A servo motor's rear end plate carries the shaft's floating ball bearing, 10 × 26 × 8 mm, and the position encoder. Its outline is the housing's, a 60 mm square with the corners notched from 19.8 mm off both centre lines, so that a key reaches the motor's mounting bolts. From the face that meets the housing, rearward positive, the bearing lies from −3 to 5 mm under 124 N radially; two nested wave washers, 1.7 mm high in all, push its outer ring forward with 80 N. The ring must slide but not creep round. A 6 mm shaft stub passes through to the rear. The plate enters a 55 mm housing bore in front and, from 4.5 mm, a 53 mm cover bore, both tight against dust and water jets (IP65). On a 62 mm circle, M3 screws to the housing start at 33° and the cover's M3 screws at 57°, four each. The encoder stands at 8.5 mm on 1.96 mm pegs, 1.2 mm long, at 18.8 mm radius, 120° and 340°, with M2.5 screws at x ±18. We need 50,000 a year.

One piece has to centre housing, bearing, encoder and cover, so it is die-cast in A380 and turned on both sides. Each spigot is 4 mm long with 0.03 mm of play. Its groove leaves 1.2 mm under the bore for an O-ring of 1.5 mm cord, a fifth squeezed.

The bearing's seat is 26.01 mm, which lets the outer ring slide under the washers. A groove 1.4 mm wide and 0.8 mm deep at the bearing's middle takes a 1 mm O-ring against creep. The seat's floor lies at 6.7 mm, right behind the washers, and leaves 1.8 mm of metal round an 8 mm hole for the stub.

Between bearing boss and spigot the casting is cored from the front. That saves metal and leaves a 4 mm web, which gives the encoder's M2.5 screws their thread. Two 2 mm holes, unevenly placed, take the pegs.

The model, in CadQuery:

```python
"""Rear shield."""

import math
import cadquery as cq

FRAME = 60
NOTCH_AT = 19.8  # the corners are notched from here out, so that a key reaches the mounting bolts
NOTCH_R = 6
LOBE_R = 1.5
SCREW_PCD = 62
SCREW_ANGLE = 33  # the shields' screws, as a pinwheel
COVER_ANGLE = 90 - SCREW_ANGLE  # the encoder cover's screws take the other lobes
M3 = 3
M3_CLEAR = 3.4
M2_5 = 2.5
LEAD_IN = 0.5
EDGE = 0.3  # broken edges
STOCK = 0.5  # left on the die castings for the lathe
DRAFT = 1.5
CAST_R = 0.5  # inside corners of the die castings
SPIGOT_L = 4
SPIGOT_PLAY = 0.03
ORING_GROOVE_W, ORING_GROOVE_DEPTH = 2, 1.2
HOUSING_END = 72
STATOR_BORE = 55
REAR_T = 4.5
COVER_BORE = 53
REAR_BEARING = (10, 26, 8, 15.1)  # 6000, floating
REAR_BEARING_Y = 69
REAR_PLAY = 0.01  # H6
CREEP_GROOVE_W = 1.4
CREEP_GROOVE_DEPTH = 0.8
CREEP_Y = REAR_BEARING_Y + REAR_BEARING[2] / 2
WAVE_T = 0.3
WAVE_H = 1.4
WAVES = 2  # nested, they push with 80 N, so that the allowed 68 N of thrust doesn't shift the rotor
WAVE_Y = REAR_BEARING_Y + REAR_BEARING[2]
REAR_FLOOR = WAVE_Y + WAVE_H + (WAVES - 1) * WAVE_T - HOUSING_END
REAR_BOSS_D, REAR_RING_D, REAR_HOLE_D = 32, 48, 8
HEAD_TURN = 180  # the reading head's emitter and sensor lie over the shaft, and its open side and socket under it
CARRIER_SCREW_X = 18
LOCATOR_HOLE = 2
LOCATOR_R = 18.8
LOCATOR_ANGLES = (160, 300)


def polar(radius, angle):
    return radius * math.cos(math.radians(angle)), radius * math.sin(math.radians(angle))


def lean(depth, angle=DRAFT):
    return depth * math.tan(math.radians(angle))


def revolved(points):
    """A closed (radius, z) outline, revolved about z."""
    return cq.Workplane("XZ").polyline(points).close().revolve(360, (0, 0, 0), (0, 1, 0))


def body_outline():
    """The 60 square with its four notched corners."""
    inner = cq.selectors.BoxSelector((-NOTCH_AT - 0.1, -NOTCH_AT - 0.1, -1), (NOTCH_AT + 0.1, NOTCH_AT + 0.1, 1))
    return (
        cq.Sketch()
        .rect(FRAME, 2 * NOTCH_AT)
        .rect(2 * NOTCH_AT, FRAME)
        .clean()
        .vertices(">X or <X or >Y or <Y")
        .fillet(LOBE_R)
        .reset()
        .vertices(inner)
        .fillet(NOTCH_R)
        .reset()
    )


def spigot(d, root, way):
    """(radius, z) from the root of a spigot that enters a bore of d, over its O-ring groove, to its end."""
    r, land = (d - SPIGOT_PLAY) / 2, (SPIGOT_L - ORING_GROOVE_W) / 2
    floor = d / 2 - ORING_GROOVE_DEPTH
    steps = [(r, 0), (r, land), (floor, land), (floor, SPIGOT_L - land), (r, SPIGOT_L - land), (r, SPIGOT_L - EDGE), (r - EDGE, SPIGOT_L)]
    return [(radius, root + way * along) for radius, along in steps]


def rear_shield_casting():
    """z = 0 is the face that meets the housing."""
    nose, end = -SPIGOT_L - STOCK, REAR_T + SPIGOT_L + STOCK
    front, rear, seat = STATOR_BORE / 2 + STOCK, COVER_BORE / 2 + STOCK, REAR_BEARING[1] / 2 - STOCK
    floor = REAR_FLOOR - STOCK
    plate = (
        cq.Workplane("XY", origin=(0, 0, -STOCK))
        .placeSketch(body_outline())
        .extrude(REAR_T + 2 * STOCK, taper=DRAFT)
    )
    spigots = revolved([(0, nose), (front, nose), (front + lean(SPIGOT_L, 3), -STOCK), (rear + lean(SPIGOT_L, 3), REAR_T + STOCK),
                        (rear, end), (0, end)])
    side = lean(REAR_T - nose, 3)
    ring = (
        revolved([(REAR_BOSS_D / 2, nose), (REAR_RING_D / 2, nose), (REAR_RING_D / 2 - side, REAR_T), (REAR_BOSS_D / 2 + side, REAR_T)])
        .faces(">Z").edges().fillet(1.5)
    )
    pocket = (
        revolved([(0, nose), (seat, nose), (seat - lean(floor - nose, 2), floor), (0, floor)])
        .faces(">Z").edges().fillet(CAST_R)
    )
    # the roots of the two spigots are the circles centred on the axis within the plate's thickness
    roots = cq.selectors.BoxSelector((-1, -1, -2 * STOCK), (1, 1, REAR_T + 2 * STOCK))
    return plate.union(spigots).edges(roots).fillet(CAST_R).cut(ring).cut(pocket)


LOCATORS = [polar(LOCATOR_R, angle + HEAD_TURN) for angle in LOCATOR_ANGLES]
CREEP_GROOVE = [CREEP_Y - HOUSING_END + side * CREEP_GROOVE_W / 2 for side in (-1, 1)]

far, seat, nose, end = FRAME, (REAR_BEARING[1] + REAR_PLAY) / 2, -SPIGOT_L, REAR_T + SPIGOT_L
groove, (start, stop) = REAR_BEARING[1] / 2 + CREEP_GROOVE_DEPTH, CREEP_GROOVE

front_turning = revolved([(far, 0), *spigot(STATOR_BORE, 0, -1), (seat + LEAD_IN, nose), (seat, nose + LEAD_IN), (seat, start), (groove, start),
                          (groove, stop), (seat, stop), (seat, REAR_FLOOR), (0, REAR_FLOOR), (0, nose - 1), (far, nose - 1)])
rear_turning = revolved([(far, REAR_T), *spigot(COVER_BORE, REAR_T, 1), (0, end), (0, end + 1), (far, end + 1)])

shield = (
    rear_shield_casting()
    .cut(front_turning)
    .cut(rear_turning)
    .faces(">Z")
    .workplane(origin=(0, 0, 0))
    .pushPoints([(0, 0)])
    .hole(REAR_HOLE_D)
    .polarArray(SCREW_PCD / 2, SCREW_ANGLE, 360, 4)
    .hole(M3_CLEAR)
    .polarArray(SCREW_PCD / 2, COVER_ANGLE, 360, 4)
    .hole(M3)
    .pushPoints([(-CARRIER_SCREW_X, 0), (CARRIER_SCREW_X, 0)])
    .hole(M2_5)
    .pushPoints(LOCATORS)
    .hole(LOCATOR_HOLE)
)

result = shield
```
